Two joints of a disk-handling robot end in the same output: one carries the hand, the other a turn-over arm. Ten parts a year serve both.

Datum: the reducer's output face and axis.

- Reducer: six M4 threads on a 50 mm circle; a centring spigot 20 mm across and 3 mm long.
- Tool side: ISO 9409-1-31.5-4-M5, with a 20 mm recess and a 5 mm dowel hole.
- A cover stands in front of the reducer, its outer face 12 mm ahead of datum, with a round window 65 mm across. The tool must swing clear of it. At the hand, this cover goes on after the part. At the arm it is there first, and its window has a slot, 22 mm wide and out to a radius of 52 mm, to let in whatever strikes the end stops.
- End stops: rubber-padded pins, 14 mm across, at a radius of 49 mm. The pads reach from 0.5 mm behind datum to 7.5 mm ahead. The part must strike them with something centred 20 degrees anticlockwise from the dowel hole, seen from the tool.
- Peak torque 33 N m; tool load 5 kg.

The part has a wide face for the reducer and a narrow one for the tool, so it becomes a 62 mm disc with a 40 mm boss, milled from 6061. The disc turns behind the cover. The boss passes through the window and brings the tool face 22 mm out, 10 mm beyond the cover.

One 20 mm bore runs right through. It centres on the reducer's spigot at one end and forms the ISO recess at the other, so both are in line. The M4 heads sit on the 7 mm disc, 1.5 mm clear of the boss.

For the stops, a lug 14 mm wide grows from the disc to a radius of 50 mm. It is as thick as the disc and so lies within the height of the pads. Its side meets a pad 47 mm from the axis, at peak torque with 33 / 0.047 = 700 N. That bends its root, 17 mm further in, with about 52 MPa. Radii of 7 mm ease the corners.

The part in FreeCAD (millimetres):

```python
"""Tool flange."""

import FreeCAD as App
import Part
from FreeCAD import Vector
from math import atan2, cos, pi, radians, sin, sqrt


def bolt_circle(d, count, start=0):
    return [(d / 2 * cos(radians(start + 360 * k / count)), d / 2 * sin(radians(start + 360 * k / count))) for k in range(count)]


PITCH = {3: 0.5, 4: 0.7, 5: 0.8, 6: 1, 8: 1.25, 12: 1.75, 16: 2}
CLEAR = {3: 3.4, 4: 4.5, 5: 5.5, 6: 6.6, 8: 9, 12: 14, 16: 18}
CENTRE = [(0, 0)]
DOWEL_D, DOWEL_L, REAM_STOCK = 5, 12, 0.2
LEAD_IN = 0.5
OUTPUT_HOLES = bolt_circle(50, 6)
TOOL_L = 22
TOOL_DISC_T = 7
TOOL_HOLES, TOOL_DOWEL, TOOL_PILOT = bolt_circle(31.5, 4, 45), [(0, 15.75)], 20  # ISO 9409-1-31.5-4-M5
LUG_ANGLE, LUG_W, LUG_R = 110, 14, 50  # the flange's lug meets two padded pins
LUG_FILLET = 7


def holes(body, span, d, points=CENTRE):
    for x, y in points:
        body = body.cut(Part.makeCylinder(d / 2, span[1] - span[0], Vector(x, y, span[0])))
    return body


def blind(body, points, d, depth):
    """Holes down from the tool face."""
    return holes(body, (TOOL_L - depth, TOOL_L), d, points)


def tapped(body, points, size, depth):
    """Blind threads, with the core hole three pitches deeper."""
    body = blind(body, points, size, depth)
    return blind(body, points, size - PITCH[size], depth + 3 * PITCH[size])


def dowel_holes(body, points, depth=DOWEL_L / 2):
    body = blind(body, points, DOWEL_D, depth)
    return blind(body, points, DOWEL_D - REAM_STOCK, depth + 1)


def bore(body, d, depth):
    """A fitted seat with its lead-in."""
    body = blind(body, CENTRE, d, depth)
    return body.cut(Part.makeCone(d / 2, d / 2 + LEAD_IN, LEAD_IN, Vector(0, 0, TOOL_L - LEAD_IN)))


disc = 31

# Outline with the lug along +x; fillets join its sides to the disc
half = LUG_W / 2
cy = half + LUG_FILLET
cx = sqrt((disc + LUG_FILLET) ** 2 - cy ** 2)
angle = atan2(cy, cx)
tx, ty = disc * cos(angle), disc * sin(angle)
middle = angle / 2 + 5 * pi / 4
mx, my = cx + LUG_FILLET * cos(middle), cy + LUG_FILLET * sin(middle)

outline = Part.Wire([
    Part.Arc(Vector(tx, ty, 0), Vector(-disc, 0, 0), Vector(tx, -ty, 0)).toShape(),
    Part.Arc(Vector(tx, -ty, 0), Vector(mx, -my, 0), Vector(cx, -half, 0)).toShape(),
    Part.LineSegment(Vector(cx, -half, 0), Vector(LUG_R, -half, 0)).toShape(),
    Part.LineSegment(Vector(LUG_R, -half, 0), Vector(LUG_R, half, 0)).toShape(),
    Part.LineSegment(Vector(LUG_R, half, 0), Vector(cx, half, 0)).toShape(),
    Part.Arc(Vector(cx, half, 0), Vector(mx, my, 0), Vector(tx, ty, 0)).toShape(),
])
flange = Part.Face(outline).extrude(Vector(0, 0, TOOL_DISC_T))
flange.rotate(Vector(0, 0, 0), Vector(0, 0, 1), LUG_ANGLE)

flange = flange.fuse(Part.makeCylinder(20, TOOL_L)).removeSplitter()
flange = bore(flange, TOOL_PILOT, TOOL_L)
flange = holes(flange, (0, TOOL_DISC_T), CLEAR[4], OUTPUT_HOLES)
flange = tapped(flange, TOOL_HOLES, 5, 11.5)
flange = dowel_holes(flange, TOOL_DOWEL)

result = flange.removeSplitter()
Part.show(result)
```
